This piece closes the top of a narrow electronics bay on a wearable machine and carries its emergency stop. Measure from the middle of the bay's rear edge: x to the wearer's left, y forward.

- The bay is 376 mm wide and 40 deep, with 8 mm front corners. A 1.5 mm sheet band forms its front and sides, flush with that outline, and rises 2.4 mm above the pillars' tops. The rear wall is flat, at y = 0.
- Three pillars stand at x = 0 and ±176, y = 12. M4 screws come down through them.
- The stop switch needs a 16 mm panel hole to IEC 60947-5-1 at x = 150, y = 20. It clamps panels up to 4 mm, with a 20 mm nut below.
- A 3 mm press-in light pipe stands at x = 73.5, y = 10.

Someone may strike the switch with 200 N. We build 30 a year, and hands touch it daily.

The lid must hold the band's edge, seat a switch that wants a thin panel, and stay stiff under a blow.

I mill it from 6061, 8 mm thick. At 4 mm, the most that the switch clamps, a step for the band would leave a lip of only 1 mm. A step 3 mm high and 1.8 mm wide runs round the front and sides. The band's edge enters it by 2.4 mm, so the pillars carry the lid, not the band.

At the switch a 28 mm pocket from below leaves a 3 mm panel round the 16.2 mm hole, and room for a socket on the 20 mm nut. This is the weakest section. A 200 N blow between two pillars bends it with 200 × 150 × 26 / 176 = 4,400 Nmm, which stays under 50 MPa.

The pillar holes are 4.5 mm, and the light pipe's is 3 mm. A 1 mm chamfer takes the sharp edge off the top. The plate is machined from below, then turned over to be faced and chamfered.

The part in build123d (millimetres):

```python
"""Top plate. X runs to the wearer's left and Y backward from the bay's rear edge, so the brief's y = 12 is Y = -12 here. Z runs up from the pillars' tops."""

import math
from build123d import *

BEAM_HALF = 188
BEAM_D = 40
BEAM_CORNER = 8
REBATE = 3
BAND_T = 1.5
TOP_T = 8
PILLARS = [(-176, -12), (0, -12), (176, -12)]
BAY_BOARD_X = 65
LAMP_AT = (8.5, -13)
LIGHT_PIPE_Y = -10
LIGHT_PIPE_D = 3
STOP_AT = (150, -20)
STOP_PANEL = 3
CLEAR = {3: 3.4, 4: 4.5, 5: 5.5, 6: 6.6, 8: 9, 10: 11}
Z = Vector(0, 0, 1)
CUT = Mode.SUBTRACT


def at_z(points, z):
    return [(x, y, z) for x, y in points]


def outline(*corners):
    """A face through corners (x, y) or (x, y, radius)."""
    spots, runs = [Vector(c[0], c[1]) for c in corners], []
    for k, (corner, p) in enumerate(zip(corners, spots)):
        if len(corner) == 2:
            runs.append([p])
            continue
        a, b = (spots[k - 1] - p).normalized(), (spots[(k + 1) % len(spots)] - p).normalized()
        half, r = math.acos(a.dot(b)) / 2, corner[2]
        runs.append([p + a * (r / math.tan(half)), p + (a + b).normalized() * (r / math.sin(half) - r), p + b * (r / math.tan(half))])
    edges = []
    for run, ahead in zip(runs, runs[1:] + runs[:1]):
        if len(run) == 3:
            edges.append(Edge.make_three_point_arc(*run))
        if (ahead[0] - run[-1]).length > 1e-6:
            edges.append(Edge.make_line(run[-1], ahead[0]))
    face = Face(Wire(edges))
    return face if face.normal_at().Z > 0 else -face


def both_sides(*corners):
    """An outline from its half at +X."""
    return outline(*corners, *[(-c[0], *c[1:]) for c in corners[::-1]])


def disc(d, at=(0, 0)):
    return Pos(*at) * Face(Wire.make_circle(d / 2))


def prism(faces, start, end, plane=Plane.XY, mode=Mode.ADD):
    """Extrudes one sketch face, or several, between two heights above a plane."""
    for face in faces if isinstance(faces, list) else [faces]:
        extrude(plane.offset(start) * face, amount=end - start, dir=plane.z_dir, mode=mode)


def pocket(faces, start, end, plane=Plane.XY):
    prism(faces, start, end, plane, CUT)


def sink(points, into, steps):
    """Holes of a profile (diameter, depth) at points on a face."""
    rim = [(0, 0), *[(d / 2, depth) for d, depth in steps], *([(0, steps[-1][1])] if steps[-1][0] else [])]
    with Locations(*[Plane(p, z_dir=into).location for p in points]):
        add(Solid.revolve(Plane.XZ * outline(*rim), 360, Axis.Z), mode=CUT)


def drilled(points, into, d, depth):
    sink(points, into, [(d, 0), (d, depth)])


def rim(part, end, axis=Axis.Z):
    """The outer edges of the highest (-1) or lowest (0) face."""
    return part.faces().filter_by(axis).sort_by(axis)[end].outer_wire().edges()


def beam_plan(inset=0):
    return both_sides((BEAM_HALF - inset, inset - BEAM_D, BEAM_CORNER - inset), (BEAM_HALF - inset, 0))


LIGHT_PIPE_AT = BAY_BOARD_X + LAMP_AT[0], LIGHT_PIPE_Y

with BuildPart() as plate:
    prism(beam_plan(), REBATE, TOP_T)
    chamfer(rim(plate, -1), 1)
    prism(beam_plan(BAND_T + 0.3), 0, REBATE)
    pocket(disc(28, STOP_AT), 0, TOP_T - STOP_PANEL)
    pocket(disc(16.2, STOP_AT), 0, TOP_T)  # IEC 60947-5-1 panel hole, 16 mm
    drilled(at_z(PILLARS, TOP_T), -Z, CLEAR[4], TOP_T)
    drilled([(*LIGHT_PIPE_AT, TOP_T)], -Z, LIGHT_PIPE_D, TOP_T)

result = plate.part
```
